- Joins a robot arm's shoulder to its lift shaft, and stops the lift at both ends.
- Datum: the shaft's axis x, forward; z up; x = 0 at the swing axis. The part lies between the shaft's flat at y = 3 and the shoulder's face at y = 7.
- Shaft: two M4 threads at x = -58 and -40, z = 0. Here the arm must shift along x to take up end play.
- Shoulder: a pocket with its floor at y = 3, open toward the boom and elsewhere 0.3 mm clear of the plate. M4 countersunk screws at (x, z) = (-58, ±13), through the shoulder's neck, and at (-40, -13.3) and (-36.3, 19.6), into the cradle of its swing servo; heads flush at y = 7.
- Stop: a groove in the boom's nose, from x = -69 back to -76, between radii 15 and 27.2 about the shaft.
- Guard: a cover on the shaft, from x = -65.6 back to -68, that turns with the arm. The stop's lug passes through its slot, y = 2.8 to 7.2 and z = 14.5 to 26.5. Its collar bears on the shaft's front bearing.
- Servo stall: 10.6 N m. Knock on the hand: 38 N, at x = 690, or 690 mm below the shaft, which puts 26 N m on the stop.
- Quantity: two a year.

The shaft's flat and the floor of the shoulder's pocket lie in one plane, and the pocket is 4 mm deep, so a flat plate does the whole job. It is cut by laser from 4 mm S700MC steel; the countersinks are drilled in a jig afterwards, and then the plate is zinc plated. The outline runs 7 mm round the outer screws.

The two shaft holes are slots, 6 mm long and 4.5 mm wide. The arm can move 1 mm each way along the shaft before the screws are tightened, which takes up the end play. The four shoulder screws stand on both sides of the shaft, so a knock can't peel the plate off from one edge.

A lug 10 mm wide reaches 6 mm into the boom's groove. At stall it takes 10.6 / 0.0205 = 517 N, about 7 mm from its root: 517 × 7 / (10 × 4² / 6) = 136 MPa, about a fifth of the steel's yield. A 26 N m knock puts about 335 MPa on it. That settles the material: 6061-T6 aluminium yields at about 275 MPa, so a lug of it would be overloaded by a fifth and bend. S700MC yields at 700 MPa, twice the knock's stress. The plate weighs 46 g in steel, 30 g more than in aluminium.

CAD program (FreeCAD, mm):

```python
"""Shaft crank. Drawn lying flat: x is the brief's x and y is its z; z = 0 is the outer face, at the brief's y = 7, and z = 4 lies on the shaft's flat, at y = 3.
Hangs the arm on the shaft's flat by four screws: two through the neck, which take a sideways knock, and two into the cradle. Its lug is the lift's hard stop.
Its slots let the neck push the guard's collar home on the bearing, which takes up the shaft's end play."""

import FreeCAD as App
import Part
from FreeCAD import Vector

SWING_RANGE = (-45, 90)
M4_CLEAR = 4.5
M4_SINK = 9
BOOM_NOSE = -69
SHAFT_FLAT = 3
SHAFT_SCREWS = (-58, -40)
CRANK_R = 7
CRANK_SLOT = 6
NECK_SCREWS = [(SHAFT_SCREWS[0], s * 13) for s in (-1, 1)]  # through the crank and the shoulder's neck
LIFT_LUG = (15.5, 25.5)
LIFT_LUG_IN = 6
BASE_BACK = 7
TAIL_ANGLE = 90 + sum(SWING_RANGE) / 2  # the servo's tail lies opposite the middle of the swing
CRADLE_SCREWS = [(a, s * b) for s in (1, -1) for a, b in ((3, 42), (32, 26))]  # along and across the servo
Z = Vector(0, 0, 1)


def turned(spots, angle):
    return [tuple(App.Rotation(Z, angle).multVec(Vector(*s, 0)))[:2] for s in spots]


def countersink(shape, places, depth, head, d):
    """A clearance hole with a 90 degree seat at its mouth."""
    for x, y in places:
        shape = shape.cut(Part.makeCylinder(d / 2, depth, Vector(x, y, 0)))
        shape = shape.cut(Part.makeCone(head / 2, d / 2, (head - d) / 2, Vector(x, y, 0)))
    return shape


CRANK_SCREWS = turned(CRADLE_SCREWS[:2], TAIL_ANGLE)
CRANK_CORNERS = [NECK_SCREWS[0], *CRANK_SCREWS, (SHAFT_SCREWS[0], LIFT_LUG[1] - CRANK_R)]
CRANK_T = BASE_BACK - SHAFT_FLAT  # S700MC steel; in 6061-T6 a knock would bend the lug


def upright_edges(shape, x, y=None):
    """The edges through the crank's thickness at x, and at y if given."""
    found = []
    for e in shape.Edges:
        c = e.CenterOfMass
        if abs(c.z - CRANK_T / 2) < 0.01 and abs(c.x - x) < 0.01 and (y is None or abs(c.y - y) < 0.01):
            found.append(e)
    return found


def crank_blank():
    corners = [Vector(x, y, 0) for x, y in CRANK_CORNERS]
    outline = Part.Face(Part.makePolygon(corners + corners[:1])).makeOffset2D(CRANK_R)
    blank = outline.extrude(Z * CRANK_T)
    lug_end = BOOM_NOSE - LIFT_LUG_IN
    lug = Part.makeBox(SHAFT_SCREWS[0] - lug_end, LIFT_LUG[1] - LIFT_LUG[0], CRANK_T, Vector(lug_end, LIFT_LUG[0], 0))
    blank = blank.fuse(lug).removeSplitter()
    blank = blank.makeFillet(1, upright_edges(blank, lug_end))
    return blank.makeFillet(2, upright_edges(blank, SHAFT_SCREWS[0] - CRANK_R, LIFT_LUG[0]))


def slot(x, length, width):
    r = width / 2
    a, b = x - length / 2 + r, x + length / 2 - r
    wire = Part.Wire([
        Part.LineSegment(Vector(a, -r, 0), Vector(b, -r, 0)).toShape(),
        Part.Arc(Vector(b, -r, 0), Vector(b + r, 0, 0), Vector(b, r, 0)).toShape(),
        Part.LineSegment(Vector(b, r, 0), Vector(a, r, 0)).toShape(),
        Part.Arc(Vector(a, r, 0), Vector(a - r, 0, 0), Vector(a, -r, 0)).toShape(),
    ])
    return Part.Face(wire).extrude(Z * CRANK_T)


part = crank_blank()
for x in SHAFT_SCREWS:
    part = part.cut(slot(x, CRANK_SLOT, M4_CLEAR))
part = countersink(part, CRANK_SCREWS + NECK_SCREWS, CRANK_T, head=M4_SINK, d=M4_CLEAR)

result = part
Part.show(result)
```
